A turning shelf for Petri dishes inside an incubator drum.

- Room for at least 300 dishes in stacks of no more than 12. Lids are up to 92 mm across; a filled dish weighs 0.35 N.
- Datum: the shaft's axis. The drum's inside radius is 310 mm and the disc must turn freely.
- The shaft is 15.9 mm in diameter. A 62 mm hub flange supports the disc from below, with three M4 threads on a 23 mm radius.
- A low band, 1.2 mm thick, is welded round the edge to keep dishes on.
- Sag at the edge, evenly loaded: 3 mm at most.
- Gas at up to 60 °C, condensation, disinfectant wipes.
- Quantity: two per chamber, 200 a year.

At 297.3 mm radius, 16 stacks stand in an outer ring and 10 in an inner one: 26 x 12 = 312 dishes, or 109 N. With the band on, 11.5 mm remains to the drum.

I choose 3.04 mm aluminium 5052-H32, which welds well and resists damp. It weighs 2.3 kg. Stainless of 1.9 mm would weigh 4.2 kg and be a third less stiff.

For a plate held at its middle, the edge sags about 0.095 x 393 Pa x 0.297⁴/177 N m = 1.6 mm. Half the thickness would sag eight times as much. Loading one side only is still to be tested.

The face stays flat, with no nests, so any make of dish stands on it and it wipes clean. A 17 mm centre hole passes the shaft, and three 4.5 mm holes take the hub's screws. The blank is laser-cut.

The part in FreeCAD (millimetres):

```python
"""Carousel disc."""

import math

import FreeCAD as App
import Part
from FreeCAD import Vector

LINER_T = 1.21
M4_CLEAR = 4.5
DISC_D = 597
DISC_T = 3.04
HUB_CIRCLE = 23
HUB_HOLES = [
    Vector(HUB_CIRCLE * math.cos(math.radians(a)), HUB_CIRCLE * math.sin(math.radians(a)), 0)
    for a in (0, 120, 240)
]


def pierce(shape, where, d, reach=7):
    return shape.cut([Part.makeCylinder(d / 2, 2 * reach, p - Vector(0, 0, reach)) for p in where])


disc = Part.makeCylinder(DISC_D / 2 - LINER_T, DISC_T)
disc = pierce(disc, [Vector(0, 0, 0)], 2 * 8.5)
disc = pierce(disc, HUB_HOLES, M4_CLEAR)

result = disc
Part.show(result)
```
